- Forms nose, floor and tail of a submersible vehicle hull; 100 a year.
- Datum: middle of the floor's underside; x lengthwise, y across, z up.
- Flat side plates are welded on at y ±154. A flat rim lies on top at z 92. The end walls' outer faces are at x ±252.
- A battery well drops through the floor. It is 272 wide in y; its flanks' bends begin at x ±103.8, and its laps rest on the floor out to x ±128. Battery: 3.4 kg, shocks of 2 g.
- Both ends, z 67: lamp leads in 10 mm grommets at y ±117, with M4 screws 15 to either side.
- Tail, z 48: 19 mm button at y -36, M16 sockets at -63 and 36, 6.3 mm aerial socket at 63. M12 gland at y 0, z 36.
- Four circuit boards shed 20 W each into the floor.
- Outdoors, -35 to +60 °C.

Water gets in at seams and holes, so I want few of both. One sheet makes nose, floor and tail, and leaves seams only along the sides, the rim and the well. Separate end walls would add two seams across the hull at its lowest corners.

I take 2 mm 5052-H32: it welds well, bends to an inside radius of 2, and carries the boards' heat away. It is laser-cut with all its holes, then bent four times. Each end has a short sloping chin, 12 back over 24 of height.

The well's opening is 208 x 272.4. Its edges at x ±104 just clear the bends that begin at 103.8, so the laps lie flat for welding. The battery at 2 g pulls with only 67 N, which the laps spread along both edges.

Every fastener hole is in the end walls. Studs and bushes are welded on the floor and pads are glued to it, so it has no hole but the well's, and that is welded shut.

The model, in build123d:

```python
"""Hull pan. Nose, floor and tail from one sheet; no fastener pierces the floor.

z counts from the ground here, so the brief's datum, the floor's underside, lies at z 260; the nose is toward -x.
"""

from build123d import *

DECK_Z, DECK_T = 367, 8
HULL_X, HULL_Y = 252, 156  # half length, half width
HULL_TOP = DECK_Z - DECK_T
FLOOR_Z = 260
BOTH = (-1, 1)
CLEAR = {3: 3.4, 4: 4.5, 5: 5.5, 6: 6.6, 8: 9, 14: 15}
SHEET, BEND_R = 2, 2
CHIN_X, CHIN_Z = 240, 284
WELL_X, WELL_Y, WELL_Z = 80, 136, 239  # the battery's well under the floor
WELL_GAP = 0.2
WELL_TOP_X = WELL_X + FLOOR_Z + SHEET - WELL_Z
HULL_RIM_T = 3
GASKET_GAP = 4
WALL_TOP = HULL_TOP - GASKET_GAP - HULL_RIM_T
PANEL_Z, STOP_LEAD_Z = 308, 296  # controls on the rear wall
PANEL = {"power": (-36, 19.2), "payload": (-63, 16.2), "charge": (36, 16.2), "antenna": (63, 6.5)}  # y and hole
LAMP_HOLE_Y, LAMP_HOLE_Z, LAMP_SCREW_GAP, LAMP_WIRE_HOLE = 117, 327, 15, 10  # the hole passes the lead's plug


def both_ways(points):
    """The points and their mirror images in x."""
    return [*points, *[(-x, y) for x, y in reversed(points) if x]]


def middle_line(outside, thickness):
    """The middle of a sheet whose outer face runs through the points, with the metal on its left."""
    normals = [(Vector(b) - Vector(a)).normalized().rotate(Axis.Z, 90) for a, b in zip(outside, outside[1:])]
    pairs = zip([normals[0], *normals], [*normals, normals[-1]])
    return [tuple(Vector(p) + (m + n) * (thickness / 2 / (1 + m.dot(n))))[:2] for p, (m, n) in zip(outside, pairs)]


def sheet_section(outside, thickness):
    with BuildSketch(Plane.XZ) as section:
        with BuildLine() as line:
            FilletPolyline(*middle_line(outside, thickness), radius=BEND_R + thickness / 2)
        trace(line.wire(), line_width=thickness)
    return section.sketch


PAN_SECTION = both_ways([(-HULL_X, WALL_TOP), (-HULL_X, CHIN_Z), (-CHIN_X, FLOOR_Z)])
PAN_Y = HULL_Y - SHEET
WELL_OPENING = (2 * (WELL_TOP_X + 1), 2 * (WELL_Y + WELL_GAP))
LAMP_HOLES = [(s * (LAMP_HOLE_Y + k * LAMP_SCREW_GAP), LAMP_HOLE_Z, CLEAR[4] if k else LAMP_WIRE_HOLE) for s in BOTH for k in (-1, 0, 1)]
WALL_HOLES = {-1: LAMP_HOLES, 1: [*LAMP_HOLES, *[(y, PANEL_Z, d) for y, d in PANEL.values()], (0, STOP_LEAD_Z, 12.3)]}  # y, z, diameter in the nose and the tail

with BuildPart() as pan:
    extrude(sheet_section(PAN_SECTION, SHEET), PAN_Y, both=True)
    with BuildSketch(Plane.XY.offset(FLOOR_Z)):
        Rectangle(*WELL_OPENING)
    extrude(amount=SHEET, mode=Mode.SUBTRACT)
    for end, holes in WALL_HOLES.items():
        with BuildSketch(Plane.YZ.offset(end * HULL_X)):
            for y, z, d in holes:
                with Locations((y, z)):
                    Circle(d / 2)
        extrude(amount=-end * SHEET, mode=Mode.SUBTRACT)

result = pan.part
```
